Design the hinge pin between a circuit breaker's main shaft and the insulating link that drives one pole's contacts. There are three poles and 3,000 breakers a year.

- Two steel levers on the shaft, each 4 mm thick, stand 10.4 mm apart inside. Their reamed holes are 8 mm.
- The link between them is glass laminate, 10 mm thick, with an 8.1 mm hole. It must turn freely.
- The levers swing 54° in about 30 ms at each opening.
- At the 143 kA peak of a short circuit, the link loads the pin with an estimated 13.6 kN.
- The case's wall is 6.5 mm behind the pin's axis, on both sides of the levers.
- The pin goes in from one side, once the pole is in its case, and must come out again for service.
- Greased for life, indoors.

Bending in a fault decides the material. Each lever takes 6.8 kN, and its middle is 4.7 mm further out than the middle of the link's half: 6,800 N x 4.7 mm / 49.3 mm³ is about 650 MPa. Mild steel would stay bent, so the pin is 42CrMo4, hardened and tempered.

It is turned from bar and its shank ground to 7.95 mm. That leaves 0.05 mm of play in the levers and 0.15 mm in the link.

Because it can only be put in from one side, it has a head at one end and a groove for a clip at the other. The head is 11 mm across, which leaves 1 mm to the case's wall.

From head to groove it measures 18.6 mm, over levers that span 18.4 mm. The 6 mm neck of the groove therefore lies outside the levers and takes none of the link's load. Another 1.75 mm of full diameter behind the groove backs the clip.

The model, in CadQuery:

```python
"""Link pin."""

import cadquery as cq

PLAY = 0.2  # end play of levers and links
RUN = 0.05  # off a shaft that turns in a reamed hole
EDGE = 0.3  # chamfer on the ends of turned pieces
POLE_LINK_T = 10
TWIN_T = 4
LINK_PIN = 8
SHAFT_LEVER_X = POLE_LINK_T / 2 + PLAY
LEVER_OUT = SHAFT_LEVER_X + TWIN_T + 0.1
PIN_HEAD, PIN_GROOVE = (11, 1.5), (6, 0.75)


def headed_pin(*clips):
    """A link pin from under its head, with a groove at each clip."""
    pin = (
        cq.Workplane("XY")
        .circle(PIN_HEAD[0] / 2)
        .extrude(-PIN_HEAD[1])
        .faces("<Z")
        .chamfer(EDGE)
        .union(cq.Workplane("XY").circle((LINK_PIN - RUN) / 2).extrude(clips[-1] + 2.5))
        .faces(">Z")
        .chamfer(EDGE)
    )
    root, width = PIN_GROOVE
    for x in clips:
        groove = (
            cq.Workplane("XY", origin=(0, 0, x))
            .circle(LINK_PIN)
            .circle(root / 2)
            .extrude(width)
        )
        pin = pin.cut(groove)
    return pin


result = headed_pin(2 * LEVER_OUT)
```
